Design the swinging gate of a snap hook, 300,000 a year, for outdoor use. It closes the hook's mouth, springs back by itself and must withstand a 100 N thumb when fully open.

The hinge pin is the datum; x runs along the closed gate to its tip, y outward. The pin has a 2.7 mm shank and a 1.8 mm tail, and passes through a hook flat 5.2 mm thick. The nose offers a wedge-shaped tongue, 2 mm thick at its corner at x 28.6, y 2.7. Beside it are shoulders sloping from x 27.9, y 6.4 to x 32, y 1. The open gate meets a round bar at 37 degrees to the closed gate, its near side 2.8 mm from the pin. A hairpin leaf spring, 4.8 mm wide and 3.8 mm high at its fold, must be housed and kept from sliding toward the tip.

A folded channel houses the spring and is stiff in thin strip: 0.91 mm DC01, made in a progressive die and zinc-plated. Inside it is 5.4 mm wide, which leaves 0.2 mm on the hook's flat and 0.6 mm on the leaf.

Round ears of 3 mm radius carry the pin. One hole is 2.8 mm for the shank, the other 1.9 mm for the tail, so the pin's shoulder can stop inside the far ear.

Near the tip two lips turn in, 0.3 mm apart, and close on the tongue with 2 mm of overlap. They slope 2 degrees, so after 35 degrees they land flat on the bar and a thumb's push is spread along them. The tip is cut at 37 degrees, parallel to the nose's shoulders and 0.15 mm short of them; a ring pushing outward then loads the walls in their own plane.

The heel is notched, with a small lug over which the leaf's tail hooks.

The part in FreeCAD (millimetres):

```python
"""Gate: origin on the hinge pin, midway between the ears; tip toward -x, back toward -y, so the brief's x and y both change sign here."""

from math import cos, radians, sin, sqrt, tan
import FreeCAD as App
import Part
from FreeCAD import Vector

GATE_T, GATE_R = 0.91, 1.5
MOUTH, BACK = 1.6, 8.4
TIP = 27
SCARF_ANGLE = 37
HEEL, HEEL_NOTCH, NOTCH_ANGLE = 1, 1.5, 20
EAR_R, EAR_SLOPE, EAR_BLEND, CROTCH = 3, 25, 1.5, 6.6
LIP_FROM, LIP_AT, LIP_R, LIP_ANGLE = 20.5, 2.05, 0.7, 2  # slanted, so that the lips land flat on the bar
GATE_GAP, LIP_GAP = 5.4, 0.3
NEAR_HOLE, FAR_HOLE = 2.8, 1.9
LEAF_W = 4.8
LEAF_EDGE = 0.3
LEAF_R = 0.9
GATE_W = GATE_GAP + 2 * GATE_T
BACK_FLAT = GATE_GAP - 2 * GATE_R
FLOOR = BACK - GATE_T
WALL = FLOOR - GATE_R
LIP_ROOT = GATE_T + LIP_R
LEAF_SEAT = WALL + LEAF_EDGE + sqrt((GATE_R - LEAF_EDGE) ** 2 - ((LEAF_W - BACK_FLAT) / 2 - LEAF_EDGE) ** 2)  # the leaf's edges lie in the channel's corners
HEEL_LUG = sqrt(LEAF_R**2 - (LEAF_R - FLOOR + LEAF_SEAT) ** 2)  # reaches into the crook of the leaf's tail
LIP_SIN, LIP_COS = sin(radians(LIP_ANGLE)), cos(radians(LIP_ANGLE))


def scarf(depth, gap=0):
    """A point of the slant between gate and nose, on the gate's axes."""
    return Vector(-TIP - gap - (FLOOR - depth) * tan(radians(SCARF_ANGLE)), -depth, 0)


def lip_start(depth, z=0):
    """Where the line along the lips starts that lies so deep under their outer face."""
    return Vector(-LIP_FROM - depth * LIP_SIN, -LIP_AT - depth * LIP_COS, z)


def lip_length(depth):
    """How far that line runs to the slant."""
    start = lip_start(depth)
    return (start.x - scarf(-start.y).x) / (LIP_COS - LIP_SIN * tan(radians(SCARF_ANGLE)))


def lip_end(depth):
    """Where that line meets the slant."""
    return lip_start(depth) + Vector(-LIP_COS, LIP_SIN, 0) * lip_length(depth)


def across_gate(wire):
    """The area inside a wire on the XY plane, extruded both ways past the gate's sides."""
    return Part.Face(wire).extrude(Vector(0, 0, 2 * GATE_W)).translated(Vector(0, 0, -GATE_W))


def rounded_bar(height, width, radius):
    """A bar along x, centred on the origin, with its long edges rounded."""
    bar = Part.makeBox(4 * TIP, height, width, Vector(-2 * TIP, -height / 2, -width / 2))
    long_edges = [e for e in bar.Edges if abs(e.tangentAt(e.FirstParameter).x) > 0.5]
    return bar.makeFillet(radius, long_edges)


def gate_side():
    """The gate seen along the pin, without its lips."""
    crotch = Vector(-CROTCH, -MOUTH, 0)
    throat = Vector(HEEL, -sqrt(EAR_R**2 - HEEL**2), 0)
    across, up = EAR_R * sin(radians(EAR_SLOPE)), EAR_R * cos(radians(EAR_SLOPE))
    slope = Vector(-across - up, up - across, 0)
    ear = Part.Arc(throat, Vector(EAR_R, 0, 0), Vector(-across, up, 0)).toShape()
    outline = Part.makePolygon([
        Vector(-across, up, 0),
        slope,
        crotch,
        lip_start(0),
        lip_start(LIP_ROOT),
        lip_end(LIP_ROOT),
        scarf(FLOOR),
        Vector(-TIP, -BACK, 0),
        Vector(HEEL, -BACK, 0),
        throat,
    ])
    side = across_gate(Part.Wire([ear] + outline.Edges))
    corners = [
        min(side.Edges, key=lambda e: e.CenterOfMass.distanceToPoint(corner))
        for corner in (slope, crotch, throat)
    ]
    return side.makeFillet(EAR_BLEND, corners)


# Channel
bore = rounded_bar(2 * FLOOR, GATE_GAP, GATE_R)
gate = rounded_bar(2 * BACK, GATE_W, GATE_R + GATE_T).cut(bore).common(gate_side())

# Two lips close the tip
bend = GATE_W / 2 - LIP_ROOT
outer_bend = Part.Arc(
    lip_start(0, bend),
    lip_start(LIP_ROOT - LIP_ROOT * sqrt(0.5), bend + LIP_ROOT * sqrt(0.5)),
    lip_start(LIP_ROOT, GATE_W / 2),
).toShape()
inner_bend = Part.Arc(
    lip_start(LIP_ROOT, GATE_GAP / 2),
    lip_start(LIP_ROOT - LIP_R * sqrt(0.5), bend + LIP_R * sqrt(0.5)),
    lip_start(GATE_T, bend),
).toShape()
root = Part.makePolygon([lip_start(LIP_ROOT, GATE_W / 2), lip_start(LIP_ROOT, GATE_GAP / 2)])
edge = Part.makePolygon([
    lip_start(GATE_T, bend),
    lip_start(GATE_T, LIP_GAP / 2),
    lip_start(0, LIP_GAP / 2),
    lip_start(0, bend),
])
profile = Part.Wire([outer_bend] + root.Edges + [inner_bend] + edge.Edges)
lip = Part.Face(profile).extrude(Vector(-LIP_COS, LIP_SIN, 0) * lip_length(GATE_T))
other_lip = lip.mirror(Vector(0, 0, 0), Vector(0, 0, 1))
beyond = across_gate(Part.makePolygon([scarf(0), scarf(0, TIP), scarf(FLOOR), scarf(0)]))
gate = gate.fuse([lip, other_lip]).cut(beyond)

# Notch in the heel, with a lug on which the spring's tail is hooked
wide = BACK_FLAT + 2 * GATE_W / tan(radians(NOTCH_ANGLE))
notch = Part.Face(Part.makePolygon([
    Vector(-HEEL_NOTCH, -WALL, -BACK_FLAT / 2),
    Vector(-HEEL_NOTCH, -WALL, BACK_FLAT / 2),
    Vector(-HEEL_NOTCH, -WALL - GATE_W, wide / 2),
    Vector(-HEEL_NOTCH, -WALL - GATE_W, -wide / 2),
    Vector(-HEEL_NOTCH, -WALL, -BACK_FLAT / 2),
])).extrude(Vector(HEEL_NOTCH + HEEL, 0, 0))
lug = Part.makeBox(HEEL_LUG, GATE_T, BACK_FLAT, Vector(-HEEL_NOTCH, -BACK, -BACK_FLAT / 2))
gate = gate.cut(notch).fuse(lug)
for d, way in ((NEAR_HOLE, 1), (FAR_HOLE, -1)):
    gate = gate.cut(Part.makeCylinder(d / 2, GATE_W, Vector(0, 0, 0), Vector(0, 0, way)))

result = gate.removeSplitter()
Part.show(result)
```
